A breaker's truck is moved by a long lead screw that stays with the cabinet while the tray travels 200. When the tray is racked in, the screw's rear end hangs free. As the tray comes back out, its rear wall must find that end and support it again. Please design the piece in the wall that does this.

Datum: the wall's rear face, on the screw's axis. The wall is 3 thick mild steel with a hole of 22, and is flat for 16 all round the axis. The screw's tail is 15.96 in diameter. It comes from the front, tapers over its last 12 to a tip 4 across, and ends 36 behind the datum. It may have sagged by a few millimetres. It turns by hand, 20 turns a stroke, and only its own weight bears here. 3,000 a year.

Only the weight of a slowly turning screw rests here, so plain S235 will do, and it welds to the tray's wall. I turn, bore and part it off from bar in one chucking.

A flange of 26 x 3 lies on the wall's rear face, inside the flat. The 21.8 spigot drops into the hole of 22 and reaches 3 past the wall's front face.

That front end is the catching side. The bore opens there from 16.5 to 19.5 over 3 mm. With a tip only 4 across, the screw can be (19.5 - 4)/2 = 7.7 off centre and still go in, and its own taper then lifts it to the middle.

Past the funnel, 6 mm of plain 16.5 bore carry the tail with about 0.5 play. That is loose enough for a wall that has been folded and welded, and the screw cannot jam.

The part in CadQuery (millimetres):

```python
"""Tail bush. Its flange lies on the tray's rear wall at z = 0; it takes up the lead screw's tip as the truck is withdrawn."""

import cadquery as cq

TRAY_T = 3
JOURNAL_D = 16
TAIL_SEAT, TAIL_FLANGE = 22, (26, 3)

(flange, high), seat, bore = TAIL_FLANGE, TAIL_SEAT / 2 - 0.1, JOURNAL_D / 2 + 0.25

# Corners (radius, z) of a round piece.
bush = (
    cq.Workplane("XZ")
    .polyline([
        (bore + 1.5, -2 * TRAY_T),
        (seat, -2 * TRAY_T),
        (seat, 0),
        (flange / 2, 0),
        (flange / 2, high - 0.5),
        (flange / 2 - 0.5, high),
        (bore, high),
        (bore, -TRAY_T),
    ])
    .close()
    .revolve(360, (0, 0, 0), (0, 1, 0))
)

result = bush
```
